Below its deck, a printing machine has switchgear on one side and a blower on the other. Each side needs a removable cover.
- The frame's side is 2,100 long and 740 high, flat, of 63.5 steel tube along the top and bottom edges. The cover must stay inside that outline.
- M4 threads lie 131.75, 531.75, 750, 1,150, 1,550 and 1,950 from the front edge, in two rows 31.75 and 708.25 above the bottom edge. They are the same on both sides of the machine. Welding may shift them by about half a millimetre.
- One person takes it off for service.
- It must be earthed, and stand knocks from feet and trolleys.
- Make 120 a year.

A flat sheet does this job, because the frame already supports it along both long edges. I laser it from 1.2 mm DC01, 2,060 x 710. That keeps it 20 inside the frame's ends and 15 inside top and bottom, so no edge stands out to catch clothing. The corners have a 5 mm radius. It weighs 2.06 x 0.71 x 1.21 x 7.85 = 14 kg, which one person can lift away, and steel takes a welded earth stud.

Twelve holes of 5.5 mm match the threads. Over an M4 screw they leave 0.75 all round, which covers the frame's welding error.

There are no folds and the hole rows are symmetrical about mid-height, so the same blank fits left or right; only the face that gets the stud differs.

CAD program (OpenSCAD, mm):

```openscad
// Side cover, drawn lying flat: x counts from the frame's front edge, y from its mid-height, 370 above the bottom edge.

$fn = 96;
eps = 0.01;

// Two values, size apart.
function pair(size, centre = 0) = [centre - size / 2, centre + size / 2];

function row(count, pitch, centre = 0) =
    [for (k = [0 : count - 1]) centre + (k - (count - 1) / 2) * pitch];

CLEARANCE = 5.5;  // M5
GAUGE_18 = 1.21;
WIDTH = 1500;
FRAME_FOOT = 90;
DECK_Z = 830;
DEPTH = 2100;
TUBE = 63.5;
SPAN = WIDTH - 2 * TUBE;
BAY = DEPTH - SPAN - 3 * TUBE;
FRONT_Y = TUBE / 2;
MIDDLE_Y = BAY + 1.5 * TUBE;
REAR_Y = DEPTH - TUBE / 2;
FRONT_BAY_Y = (FRONT_Y + MIDDLE_Y) / 2;
REAR_BAY_Y = (MIDDLE_Y + REAR_Y) / 2;
BASE_Z = FRAME_FOOT + TUBE / 2;
SILL_Z = DECK_Z - TUBE / 2;
SHORT_SCREWS = pair(400, FRONT_BAY_Y);
COVER_SCREWS = row(4, 400, REAR_BAY_Y);
COVER_EDGE = 20;
COVER_H = 710;
COVER_RADIUS = 5;

// A rounded rectangle between limits.
module area(us, vs, radius) {
    translate([us[0] + radius, vs[0] + radius])
        offset(r = radius)
            square([us[1] - us[0] - 2 * radius, vs[1] - vs[0] - 2 * radius]);
}

// Clearance holes for the screws.
module side_cover_screws() {
    for (u = concat(SHORT_SCREWS, COVER_SCREWS), v = pair(SILL_Z - BASE_Z))
        translate([u, v, -eps])
            cylinder(d = CLEARANCE, h = GAUGE_18 + 2 * eps);
}

difference() {
    linear_extrude(GAUGE_18)
        area([COVER_EDGE, DEPTH - COVER_EDGE], pair(COVER_H), COVER_RADIUS);
    side_cover_screws();
}
```
